This plug closes the free end of a floor robot's brush roller and holds the 3 x 16 mm steel pin on which that end turns at 1,100 rpm; 100,000 are needed a year. Measured outward from the end face of the roller's ABS tube, 18 mm outside and 10 inside, a fixed bearing cap begins at 3.2 mm, its bronze bush takes the pin from 4.2 to 10.2, and a felt ring 15 mm across with an 8.2 bore and 1 mm thick must sit against the cap and turn with the roller, to keep hair from the pin. The pin is knurled from 1 to 7 mm from its inner end and must not work loose under a few newtons and the odd knock.

A pin held only in a thin end plate would soon wobble, so the plug has a solid spigot that goes 9 mm into the tube. The pin sits in a blind bore of 2.975 mm, 9.6 mm deep, and its whole knurl bites there. That leaves 6.4 mm standing out, of which 5.3 run in the bush.

A 2.2 mm flange, as wide as the tube, sets the depth and backs the felt. A low hub, 7.8 mm across, centres the felt ring. It stands only 0.9 mm high, so the felt touches the cap and the plastic stays 0.1 mm off it.

This end passes on no torque, so a plain glued spigot is enough. The plug is ABS, like the tube, so one glue joins both. It is injection moulded with its parting at the flange, and the spigot tapers 0.5° to start easily in the bore.

The part in CadQuery (millimetres):

```python
"""Idle plug."""

import math
import cadquery as cq

DRAFT = 1  # degrees
GRIP = 0.025
LEAD = 0.3
CORE_D = 18
CORE_BORE = 10


def tan(a):
    return math.tan(math.radians(a))


FELT_T = 1

top = 2.2 + FELT_T - 0.1
core_r = (CORE_BORE - 0.05) / 2
hole_r = (3 - GRIP) / 2

plug = (
    cq.Workplane("XZ")
    .polyline([
        (0, -9),
        (core_r - 9 * tan(0.5), -9),
        (core_r, 0),
        (CORE_D / 2, 0),
        (CORE_D / 2 - 2.2 * tan(DRAFT), 2.2),
        (7.8 / 2, 2.2),
        (7.8 / 2 - (top - 2.2) * tan(DRAFT), top),
        (hole_r + LEAD, top),
        (hole_r, top - LEAD),
        (hole_r, -6.5),
        (0, -6.5),
    ])
    .close()
    .revolve(360, (0, 0), (0, 1))
)

result = plug
```
